Each valve casing of a cornet is closed at its lower end by a piece that a pupil removes by hand for cleaning, and 9,000 are needed a year. The casing is 20 mm outside and ends in an M19 x 0.5 male thread, 4.5 mm long up to its shoulder; neighbouring casings stand 25 mm apart, and the piston comes down to 7.5 mm from the casing's end. A fast press moves the 17 mm piston 15 mm in about 0.1 s and must not meet an air cushion, and the piece is handled with damp fingers and wetted by oil and breath.

The piston pushes out 227 x 15 = 3,400 mm³ of air per press. Through a 4 mm hole in 0.1 s that is about 2.7 m/s, too slow to be felt as a cushion, so one central hole is enough.

The cap is turned from brass C360 bar, which cuts cleanly at a 0.5 mm pitch, and nickel plated against sweat. At 21 mm across it has 1 mm of wall behind the thread before it is knurled, and leaves 4 mm between neighbouring caps for the fingers.

The threaded bore is 4.5 mm deep, so that the rim reaches the casing's shoulder as the casing's end reaches the floor. No tool can finish a thread right down to the floor, and in an unfinished one the casing jams in the last turns, so the bore has a groove 1.2 mm wide and 19.2 mm across at the floor, which leaves 3.3 mm of thread in the cap. The floor is 1.5 mm thick. Its outer edge is rounded by 1.8 mm for the hand, which still leaves about 0.85 mm at the groove's corner. The rim has a 0.3 mm radius. Between the two the outside is straight for 3.9 mm. Damp or oily fingers slip on a smooth cap, and one tightened with dry fingers may not come off by hand, so it has a band of straight knurl there, 3 mm wide, 0.8 mm in pitch and cut 0.3 mm deep, which leaves 0.7 mm of wall behind the thread and 0.6 mm where it runs over the groove.

The model, in CadQuery:

```python
"""Bottom cap, open upward. Heights are measured from the valve's lowest ports, 32.5 mm above the casing's end."""

import cadquery as cq

CASING_BOTTOM = -32.5
BOTTOM_THREAD = 19
BOTTOM_CAP_D, BOTTOM_CAP_END, BOTTOM_CAP_RIM, VENT_D = 21, -34, -28, 4
GROOVE_D, GROOVE_W = 19.2, 1.2  # at the floor, where the thread runs out
KNURL_FROM, KNURL_W, KNURL_DEPTH, KNURL_TEETH = -31.75, 3, 0.3, 82  # a pitch of 0.8

result = (
    cq.Workplane("XY", origin=(0, 0, BOTTOM_CAP_END))
    .circle(BOTTOM_CAP_D / 2)
    .extrude(BOTTOM_CAP_RIM - BOTTOM_CAP_END)
    .faces("<Z").edges().fillet(1.8)
    .faces(">Z").edges().fillet(0.3)
    .faces(">Z").workplane(origin=(0, 0, BOTTOM_CAP_RIM))
    .cboreHole(VENT_D, BOTTOM_THREAD, BOTTOM_CAP_RIM - CASING_BOTTOM)
    .cut(cq.Workplane("XY", origin=(0, 0, CASING_BOTTOM)).circle(GROOVE_D / 2).extrude(GROOVE_W))
    .cut(
        cq.Workplane("XY", origin=(0, 0, KNURL_FROM))
        .polarArray(BOTTOM_CAP_D / 2, 0, 360, KNURL_TEETH)
        .polygon(4, 2 * KNURL_DEPTH)  # the inner corner of each square cuts a V
        .extrude(KNURL_W)
    )
)
```
